Lower half of a vacuum's floor nozzle. Datum: the wand's tilt axis, X forward, Z up. The upper half meets it at Z 0, X 10 to 82, Y ±113, with a rear part X −22.5 to 56, Y ±48. The floor is at Z −23.5.

It carries:
- brush, 30 mm across, 188 long, axis X 60, Z −9, in 8 mm bushes at |Y| 105 to 110;
- tilting joint: 32 mm trunnions out to |Y| 25, 38 mm flanges with felt rings squeezed between |Y| 18 and 20.5, and a 31 mm stem that ends up level, pointing back;
- rear wheels' 4 mm pins, X −14, Z −1.5, |Y| 41 to 50;
- front rollers, 8 mm, on 2.5 mm journals, X 74.8, |Y| 103.5, Z −19.5;
- motor, 28 × 24 mm, axis X 27.6, Z 0, Y −54 to −92;
- belt from motor to brush, Y −97.5 to −102.5, down to Z −19.3;
- switch, 20 × 6.4 mm, at X 8, Y −33, foot at Z −13, feeling the floor;
- four 2.9 × 25 mm screws from below: (30, ±11), (17.5, ±104).

Air leaves through the +Y trunnion; the −Y side holds wires. Crumbs must get in from the front.

Nearly everything in the nozzle is laid in from above, so the sole is a tray with open seats, moulded in flame-retardant ABS with 2.2 mm walls. The upper half then closes the seats.

Its underside lies at Z −22, which leaves 1.5 mm to the floor. The bristles reach Z −24, so they brush 0.5 mm into a rug. The mouth is 25 × 189 mm, just longer than the bristles.

With so little room under the front lip, crumbs would be pushed along. Six notches, 16 mm wide and 3.5 mm high, let them in.

Ribs wall off the brush chamber, and another keeps the air away from switch and wires. The joint sits in a trough 41 mm wide. A round notch at its rear catches the 31 mm stem and stops it when it is level.

Screw heads are sunk to Z −15.5. Short walls tie the outer bosses to the rear wall, since they would otherwise stand alone.

The gaps for the brush's hubs, in the end walls of its chamber, widen upward, from 21.6 mm at the tray's bottom to 21.9 mm at Z 0. With their draft the other way they would narrow upward by 0.17 mm a side and grip the mould's core.

The model, in FreeCAD:

```python
"""Nozzle sole."""

import FreeCAD as App
import Part
from FreeCAD import Vector
from math import atan2, cos, pi, radians, sin, tan

WALL = 2.2
BOTH = (1, -1)
NOZZLE_HALF = 113
SOLE_Z = -22
NOZZLE_REAR = 10
NOZZLE_FRONT = 82
HORN_HALF = 48
GAP_HALF = 20.5
TRUNNION_D = 32
BRANCH_D = 31
REAR_AXLE = (-14, 0, -1.5)
FRONT_ROLLER = (74.8, 103.5, -19.5)
LIP_NOTCHES = range(-80, 81, 32)
FLOOR_SWITCH = (8, -33, -13)
BRUSH_AT = (60, -9)
BRUSH_HALF = 96
BRUSH_MOTOR_X = 27.6
NOZZLE_SCREWS, NOZZLE_SEAT = [(x, y * s) for x, y in ((30, 11), (17.5, 104)) for s in BOTH], -15.5
BACK_WALL = 42.5


def inset(plan, by):
    """A plan is a rectangle x0, x1, y0, y1 and its corner radius."""
    x0, x1, y0, y1, r = plan
    return (x0 + by, x1 - by, y0 + by, y1 - by, r and max(r - by, 0.3))


def outline(plan, z=0):
    x0, x1, y0, y1, r = plan
    m = r * (1 - cos(pi / 4))
    # start and end of each side, then the middle of the corner after it
    points = [
        Vector(px, py, z)
        for px, py in (
            (x0 + r, y0), (x1 - r, y0), (x1 - m, y0 + m),
            (x1, y0 + r), (x1, y1 - r), (x1 - m, y1 - m),
            (x1 - r, y1), (x0 + r, y1), (x0 + m, y1 - m),
            (x0, y1 - r), (x0, y0 + r), (x0 + m, y0 + m),
        )
    ]
    edges = []
    for k in range(0, 12, 3):
        edges.append(Part.LineSegment(points[k], points[k + 1]).toShape())
        if r:
            edges.append(Part.Arc(points[k + 1], points[k + 2], points[(k + 3) % 12]).toShape())
    return Part.Wire(edges)


def loft(sections, ruled=False):
    """Through sections of z and plan."""
    return Part.makeLoft([outline(plan, z) for z, *plan in sections], True, ruled, False, 8)


def prism(plan, z0, z1, draft=0):
    """An outline at z0, narrowing to z1 by the draft."""
    if not draft:
        return Part.Face(outline(plan, z0)).extrude(Vector(0, 0, z1 - z0))
    return loft([(z0, *plan), (z1, *inset(plan, abs(z1 - z0) * tan(radians(draft))))], ruled=True)


def block(x0, x1, y0, y1, z0, z1, r=0, draft=0):
    return prism((*sorted((x0, x1)), *sorted((y0, y1)), r), z0, z1, draft)


def rod(d, z0, z1, draft):
    """Diameter d at z0, narrowing to z1 by the draft."""
    length = abs(z1 - z0)
    way = Vector(0, 0, 1 if z1 > z0 else -1)
    cone = Part.makeCone(d / 2, d / 2 - length * tan(radians(draft)), length, Vector(0, 0, z0), way)
    return cone.rotated(Vector(0, 0, 0), Vector(0, 0, 1), 180)  # the seam faces the rear wall


def pin(d, y0, y1, x=0, z=0):
    """A cylinder along Y."""
    return Part.makeCylinder(d / 2, abs(y1 - y0), Vector(x, min(y0, y1), z), Vector(0, 1, 0))


def body(rows, wall=0):
    """A smooth solid from its first row (z, plan) to its last, which rounds off the rows between. With wall: the room inside, open past the first."""
    if wall:
        girth = [(x1 - x0 + y1 - y0) / 4 for _, (x0, x1, y0, y1, _) in rows]
        leans = [0, *(atan2(girth[k] - girth[k + 1], abs(rows[k + 1][0] - rows[k][0])) for k in range(len(rows) - 1)), radians(90)]
        mitres = [(wall * cos((a + b) / 2) / cos((a - b) / 2), wall * sin((a + b) / 2) / cos((a - b) / 2)) for a, b in zip(leans, leans[1:])]
        rows = [(z + drop, inset(plan, by)) for (z, plan), (by, drop) in zip(rows, [(wall, 0.5), *mitres[1:]])]
    first, waist, corner, last = [(z, *plan) for z, plan in rows]
    halfway = [(a + b) / 2 for a, b in zip(waist, corner)]
    steps = [(1 - cos(pi * k / 10)) / 2 for k in range(11)]  # closer together towards the ends
    bend = [[a * (1 - t) ** 2 + 2 * b * t * (1 - t) + c * t**2 for a, b, c in zip(halfway, corner, last)] for t in steps]
    return loft([first, halfway], ruled=True).fuse(loft(bend))


def pillow(plan, z0, z1, edge):
    """Rows of a drafted block with a round far edge."""
    height, slope = z1 - z0, tan(radians(1.5))
    waist = height * max(1 - 2 * edge / abs(height), 0.1)
    return [(z0, plan), (z0 + waist, inset(plan, abs(waist) * slope)), (z1, inset(plan, abs(height) * slope)), (z1, inset(plan, edge))]


NOZZLE_PLAN = (NOZZLE_REAR, NOZZLE_FRONT, -NOZZLE_HALF, NOZZLE_HALF, 1.5)
HORN_PLAN = (-22.5, 56, -HORN_HALF, HORN_HALF, 4)
SOLE = [pillow(NOZZLE_PLAN, 0, SOLE_Z, 4), pillow(HORN_PLAN, 0, SOLE_Z + 0.3, 11)]


def motor_can(play=0):
    x, y = BRUSH_MOTOR_X, -54
    flats = block(x - 20, x + 20, y - 40, y + 1, -12 - play / 2, 12 + play / 2)
    return pin(28 + play, y + play, y - 38 - play, x).common(flats)


x, z = BRUSH_AT
axle, _, axle_z = REAR_AXLE

sole = body(SOLE[0]).fuse(body(SOLE[1]))
for rows in SOLE:
    sole = sole.cut(body(rows, WALL))
nozzle_room, horn_room = [body(rows, 1) for rows in SOLE]

trough = (-40, 20.3, -GAP_HALF, GAP_HALF, 1)
sole = sole.fuse(prism(inset(trough, -2), 0, SOLE_Z, -0.5).cut(prism(trough, 0, SOLE_Z, 0.5)).common(horn_room))

# the walls of brush chamber, belt and air passage, the wheels' bearings and the motor's cradle
walls = [
    wall
    for s in BOTH
    for wall in (
        (BACK_WALL, BACK_WALL + 1.8, (HORN_HALF - 2) * s, (BRUSH_HALF - 0.5) * s),
        (BACK_WALL, NOZZLE_FRONT, (BRUSH_HALF - 1) * s, (BRUSH_HALF + 0.8) * s),
        (NOZZLE_REAR + 1, BACK_WALL + 1, (HORN_HALF - 2.3) * s, (HORN_HALF - 0.5) * s),
    )
]
cradle = [(NOZZLE_REAR + 1, BACK_WALL + 1, y, y + 3) for y in (-93.5, -55.5)]
first, *others = [block(*wall, 0, -30, draft=-0.5) for wall in walls + cradle]
ribs = first.multiFuse(others)
# the gaps for the brush's hubs widen upward, to let go of the mould's core
sole = sole.fuse(ribs.common(nozzle_room).cut(block(x - 10.7, x + 10.7, -99, 99, -30, z + 10.9, draft=-0.5)))
for room in (nozzle_room, horn_room):  # keeps the air out of the wires' side
    sole = sole.fuse(block(20.5, 22.3, 1 - HORN_HALF, -GAP_HALF - 0.5, 0, -30, draft=-0.5).common(room))
for s in BOTH:
    sole = sole.fuse(block(-24, axle + 4.5, 41.5 * s, 43.3 * s, 0, -30, draft=-0.5).common(horn_room))
    sole = sole.fuse(pin(11, (HORN_HALF - 1.5) * s, (HORN_HALF + 1.7) * s, axle).common(block(-30, 0, -60, 60, 0, -10)))

# round seats of the swivel and of the rear wheels' pins, which lie below the parting
sole = sole.cut(pin(TRUNNION_D + 0.4, -26, 26))
for s in BOTH:
    sole = sole.cut(pin(4.3, 41 * s, 52 * s, axle, axle_z))
    sole = sole.cut(block(axle - 2.15, axle + 2.15, 41 * s, 52 * s, axle_z, 0))
sole = sole.cut(motor_can(0.2)).cut(pin(21, -54 + 2.5, -54 - 41, BRUSH_MOTOR_X))

# the notch in the sole that stops the swivel when the wand lies flat
sole = sole.cut(Part.makeCylinder((BRANCH_D + 0.1) / 2, 40, Vector(0, 0, 0), Vector(-1, 0, 0)))
sole = sole.cut(block(x - 12.5, x + 12.5, 1.4 - BRUSH_HALF, BRUSH_HALF - 1.4, SOLE_Z - 1, SOLE_Z + 4, 3))  # and the mouth

for sx, sy in NOZZLE_SCREWS[2:]:  # tie the end bosses to the wall
    sole = sole.fuse(block(NOZZLE_REAR, sx, sy - 3.6, sy + 3.6, SOLE_Z + 1.5, NOZZLE_SEAT + 2, draft=1).common(nozzle_room))
for sx, sy in NOZZLE_SCREWS:
    for boss in (rod(9.6, SOLE_Z + 1.5, NOZZLE_SEAT + 2, 1), rod(7, NOZZLE_SEAT, 0, 1)):
        sole = sole.fuse(boss.translated(Vector(sx, sy, 0)))
    for bore in (rod(6.2, SOLE_Z - 1, NOZZLE_SEAT, 1), rod(3.5, 0, NOZZLE_SEAT, 0.5)):
        sole = sole.cut(bore.translated(Vector(sx, sy, 0)))

for s in BOTH:
    sole = sole.fuse(block(x - 6.5, x + 6.5, 105.2 * s, 109 * s, SOLE_Z + 1.5, z + 2, draft=0.5))  # the bush's saddle
    sole = sole.cut(pin(8, 104 * s, 110 * s, x, z)).cut(block(x - 4.05, x + 4.05, 104 * s, 110 * s, z, 0))

ROLLER_SEATS = [Vector(FRONT_ROLLER[0], FRONT_ROLLER[1] * s + 4.3 * side, FRONT_ROLLER[2]) for s in BOTH for side in BOTH]
for seat in ROLLER_SEATS:
    sole = sole.fuse(block(-3.2, 3.2, -1, 1, -1.2, 3.5, draft=0.5).translated(seat))
for seat in ROLLER_SEATS:
    sole = sole.cut(pin(2.7, -1.3, 1.3).translated(seat))
    sole = sole.cut(block(-1.35, 1.35, -1.3, 1.3, 0, 4).translated(seat))
for s in BOTH:
    sole = sole.cut(block(-4.3, 4.3, -3.2, 3.2, SOLE_Z - 1, SOLE_Z + 8).translated(Vector(FRONT_ROLLER[0], FRONT_ROLLER[1] * s, 0)))

# they let crumbs in under the front lip
for y in LIP_NOTCHES:
    sole = sole.cut(block(x + 11, 90, y - 8, y + 8, SOLE_Z - 1, SOLE_Z + 3.5, draft=3))

# the floor switch's pocket, and the slot for its roller
for s in BOTH:
    sole = sole.fuse(block(-12, 13, 2.5 * s, 5 * s, -7.5, 6, draft=0.5).translated(Vector(*FLOOR_SWITCH)))
sole = sole.cut(block(-10.15, 10.15, -3.35, 3.35, 7, 0, draft=0.5).translated(Vector(*FLOOR_SWITCH)))
sole = sole.cut(block(-12, 1, -2.3, 2.3, -10, -5).translated(Vector(*FLOOR_SWITCH)))

result = sole.removeSplitter()
Part.show(result)
```
